- Turns in place between two posts and drives an M16 × 2 nut that moves a conveyor's bearing.
- Datum: midway between the posts; their outer faces are at ±390 mm, with 17 mm holes.
- Drive end: a low-carbon M16 hexagon nut from +393.25 to +408.05 mm must turn with the screw under a spanner.
- Far end: an M16 castle nut from -393.25 to -406.25 mm sets the end play. Its slots are 4.5 mm wide and start at -400.25 mm; a 4 mm spring pin must lock it.
- Load: 5.4 kN tension together with 25 N m.
- Mud and rain; greased yearly.
- 2,000 a year.

Bright bar of 16 mm takes the M16 × 2 thread along its whole length, so both end nuts and the moving nut use one thread. At the core, tension is 37 N/mm² and torsion 51, together about 96 N/mm². S355 has ample margin, and I choose it chiefly because it can be welded.

The screw runs from -409 to +407 mm, 816 mm in all. At the drive end it stops 1 mm inside the hexagon nut, and a weld fills the mouth and carries the spanner's torque. At the far end it stands 2.75 mm out of the castle nut.

A 4 mm cross hole at -404 mm, 5 mm from the tail, lies within the castle nut's slots. The pin's inner side is at -402 mm, so the nut has 1.75 mm to spare for setting.

Both ends have 1 mm chamfers to start the nuts. The screw is blackened after welding, and grease does most of the rust protection.

CAD program (OpenSCAD, mm):

```openscad
// Adjusting screw.

$fn = 96;

SCREW_D = 16;
SCREW_CHAMFER = 1;
SCREW_L = 816;
SCREW_TAIL = -409;  // the castle nut's end; the other, at +407, stops inside the drive nut, where the weld fills the mouth
PIN_D = 4;
PIN_X = -404;
eps = 0.1;

module chamfered_rod(d, l, c) {
    r = d / 2;
    rotate_extrude()
        polygon([
            [0, 0], [r - c, 0], [r, c],
            [r, l - c], [r - c, l], [0, l]
        ]);
}

difference() {
    translate([0, 0, SCREW_TAIL])
        chamfered_rod(SCREW_D, SCREW_L, SCREW_CHAMFER);
    translate([0, 0, PIN_X])
        rotate([90, 0, 0])
            cylinder(d = PIN_D, h = SCREW_D + 2 * eps, center = true);
}
```
